An emergency stop button on a flameproof cable box works a switch inside through a sliding rod. Design the guide that takes the rod through the wall without letting flame out. Quantity: 300 a year, one per transformer.

Depths are from the wall's outer face. The wall is 12 mm thick and tapped M20 × 1.5. The rod is stainless steel, 9.92 mm in diameter, and moves inward by 5 mm. A clip on it stops against the guide's inner end, 18 mm inside. The button's skirt, 24 mm outside and 17 mm inside, stops against its outer end, 16 mm outside; a return spring of 15 mm diameter also sits there.

The rod has an O-ring in a groove 2 mm wide, centred 12 mm outside when the button is out. The flame path inward of that groove should be 25 mm long, with a gap of at most 0.5 mm.

Test pressure in the box is 1.5 MPa. Outside there is wet coal dust, and the button may rest untouched for months.

The rod must still slide after months in the damp, so the guide is brass, which doesn't rust and runs well on stainless steel. It is turned from hexagon bar; the 30 mm flats take a spanner and give skirt and spring a broad seat.

The bore is reamed to 10 mm over a length of 34 mm. The gap is 0.08 mm, far below the limit. With the button out, 29 mm of path lies inside the O-ring's groove. Pressed in by 5 mm, only 24 mm remains, 1 mm short. Both ends of the bush are set by clip and skirt, so the groove on the rod has to move 1 mm outward.

The M20 × 1.5 thread is a flame joint too. A relief 3 mm wide under the head lets it seat squarely, and leaves 9 mm, or six turns, in the wall. The test pressure pushes on it with only 1.5 × 314 = 471 N.

A 0.5 mm chamfer at the outer end of the bore leads the O-ring in without cutting it.

CAD program (FreeCAD, mm):

```python
"""Stop bush. z = 0 is the outside of the box; the reamed bore is the rod's flamepath."""

import math

import FreeCAD as App
import Part
from FreeCAD import Vector

ROD_D = 10
BUSH_AF = 30
BUSH_M = 20
BUSH_OUT = 16
BUSH_IN = 18
BUSH_RELIEF_D = 17.7
BUSH_RELIEF_W = 3
BUSH_LEAD = 0.5

corner_r = BUSH_AF / 2 / math.cos(math.pi / 6)
corners = [
    Vector(corner_r * math.cos(i * math.pi / 3), corner_r * math.sin(i * math.pi / 3), 0)
    for i in range(6)
]
hexagon = Part.Face(Part.makePolygon(corners + corners[:1]))
bush = hexagon.extrude(Vector(0, 0, BUSH_OUT))

thread = Part.makeCylinder(BUSH_M / 2, BUSH_IN - BUSH_RELIEF_W, Vector(0, 0, -BUSH_IN))  # M20 x 1.5, a threaded flamepath
end_edges = [e for e in thread.Edges if abs(e.CenterOfMass.z + BUSH_IN) < 1e-6]
thread = thread.makeChamfer((BUSH_M - BUSH_RELIEF_D) / 2, end_edges)
relief = Part.makeCylinder(BUSH_RELIEF_D / 2, BUSH_RELIEF_W, Vector(0, 0, -BUSH_RELIEF_W))  # thread relief
bush = bush.multiFuse([relief, thread]).removeSplitter()

bore = Part.makeCylinder(ROD_D / 2, BUSH_IN + BUSH_OUT + 2, Vector(0, 0, -BUSH_IN - 1))
lead = Part.makeCone(ROD_D / 2, ROD_D / 2 + BUSH_LEAD, BUSH_LEAD, Vector(0, 0, BUSH_OUT - BUSH_LEAD))
bush = bush.cut(bore).cut(lead).removeSplitter()

result = bush
Part.show(result)
```
